- Joins five tendon drives to the hand in a powered prosthesis. Keep it light. 50 a year, dry use.
- Datum: plate axis, angles anticlockwise from above.
- Drives: 54 mm circle, at -86° and every 72°. Each presses a 17.6 mm spacer up against the plate, with a 10 × 3 bearing standing 1.4 out of it. Centre the bearing's outer ring (bore 8.8); leave its inner ring (7.2) and a 6.8 stem free.
- Each gearbox has two M2 threads, 7 either side of the drive's centre along the tangent, reached from above. A 14 mm spool flange turns over them.
- Five 4.5 mm tie rods bear against the plate from below, and their M3 studs pass up into the hand's 50 mm foot, which stands on the plate. They lie on a 41 mm circle, at -50° and every 72°. A 2.8 peg comes down at radius 19.8, -36°.
- A collar below has five 7 mm bosses on a 62 mm circle, at the studs' angles, for M2 screws.
- Loads: 135 N sideways per bearing; 4.5 N m bending.

The plate needs stiffness and true bearing seats at low mass, so it is 6061-T6: rim and bore turned, the rest milled.

It is 7 mm high, but a recess from below leaves a 2.2 mm floor inside a thin rim. The spacers reach 2 × (27 + 8.8) = 71.6 mm across, so the recess is 71.8 and the outside 74.4. Nothing mounts near the centre, and a 34 mm bore removes that metal while leaving 1.9 mm beside the stud holes.

Each bearing seat is 1.4 deep. Above it a 0.8 lip with an 8.4 hole catches the outer ring and clears the inner one. The seat's 0.3 lead-in leaves 1.1 to carry: if the plate took the whole side load, that would see 135 / (10 × 1.1) = 12.3 MPa.

The gearbox screws are countersunk, so nothing stands up under the spools. The studs have 3.2 holes and the peg a 3 mm hole, which sets the angle of the part above. The collar screws are tapped into the floor.

CAD program (CadQuery, mm):

```python
"""Motor plate. The underside of its rim is z = 0; spacers, collar and tie rods bear on the floor of the recess."""

import math
import cadquery as cq

DRIVES, DRIVE_R, DRIVE_CLOCK = 5, 27, -86  # the first drive stands in front, the others follow anticlockwise
DRIVE_ANGLES = [DRIVE_CLOCK + k * 360 / DRIVES for k in range(DRIVES)]
GAP_ANGLES = [a + 180 / DRIVES for a in DRIVE_ANGLES]
ROD_R = 20.5
STUD_D = 3
COLLAR_Z = 54
COLLAR_H = 31
COLLAR_SCREW_R = 31
PLATE_Z = COLLAR_Z + COLLAR_H
PLATE_T, PLATE_D, PLATE_TOP_D, PLATE_BORE, PLATE_EDGE = 7, 74.4, 73, 34, 0.6
RECESS_D, RECESS_H, LIP_D, LIP_T = 71.8, 4.8, 8.4, 0.8
MOTOR_Z = 65
FACE_PCD = 14
BEARING_D = 10
BEARING_W = 3
SPACER_L = PLATE_Z + RECESS_H - MOTOR_Z
BEARING_Z = PLATE_Z + PLATE_T - LIP_T - BEARING_W
SPACER_SEAT = MOTOR_Z + SPACER_L - BEARING_Z  # the bearing sits half in the spacer and half in the plate, and centres them
EDGE = 0.4
PEG_HOLE = 3
PEG_R = 19.8
PEG_ANGLE = GAP_ANGLES[0] + 14
SUNK_HEADS = {2: (4.48, 1.24, 1.3), 2.5: (5.6, 1.55, 1.5)}
CLEAR = {2: 2.4, 2.5: 2.9, 3: 3.2}


def polar(r, angle):
    return r * math.cos(math.radians(angle)), r * math.sin(math.radians(angle))


def face_screw(angle, side):
    x, y = polar(DRIVE_R, angle)
    dx, dy = polar(FACE_PCD / 2, angle + side * 90)
    return x + dx, y + dy


plate = (
    cq.Workplane("XZ")
    .polyline([
        (PLATE_BORE / 2, RECESS_H),
        (RECESS_D / 2, RECESS_H),
        (RECESS_D / 2, EDGE),
        (RECESS_D / 2 + EDGE, 0),
        (PLATE_D / 2, 0),
        (PLATE_TOP_D / 2, PLATE_T),
        (PLATE_BORE / 2, PLATE_T),
    ])
    .close()
    .revolve(360, (0, 0), (0, 1))
    .faces(">Z")
    .edges(cq.selectors.RadiusNthSelector(-1))
    .chamfer(PLATE_EDGE)
)

# bearing seat with its lead-in, and the opening in the lip above it
seat_top = RECESS_H + BEARING_W - SPACER_SEAT
bearing_seat = (
    cq.Workplane("XZ")
    .polyline([
        (0, RECESS_H),
        (BEARING_D / 2 + 0.3, RECESS_H),
        (BEARING_D / 2, RECESS_H + 0.3),
        (BEARING_D / 2, seat_top),
        (LIP_D / 2, seat_top),
        (LIP_D / 2, PLATE_T),
        (0, PLATE_T),
    ])
    .close()
    .revolve(360, (0, 0), (0, 1))
)
for angle in DRIVE_ANGLES:
    plate = plate.cut(bearing_seat.translate((*polar(DRIVE_R, angle), 0)))

result = (
    plate.faces(">Z")
    .workplane(origin=(0, 0, PLATE_T))
    .pushPoints([face_screw(a, side) for a in DRIVE_ANGLES for side in (-1, 1)])
    .cskHole(CLEAR[2], SUNK_HEADS[2][0], 90)
    .pushPoints([polar(COLLAR_SCREW_R, a) for a in GAP_ANGLES])
    .hole(2)
    .pushPoints([polar(ROD_R, a) for a in GAP_ANGLES])
    .hole(CLEAR[STUD_D])
    .pushPoints([polar(PEG_R, PEG_ANGLE)])
    .hole(PEG_HOLE)
)
```
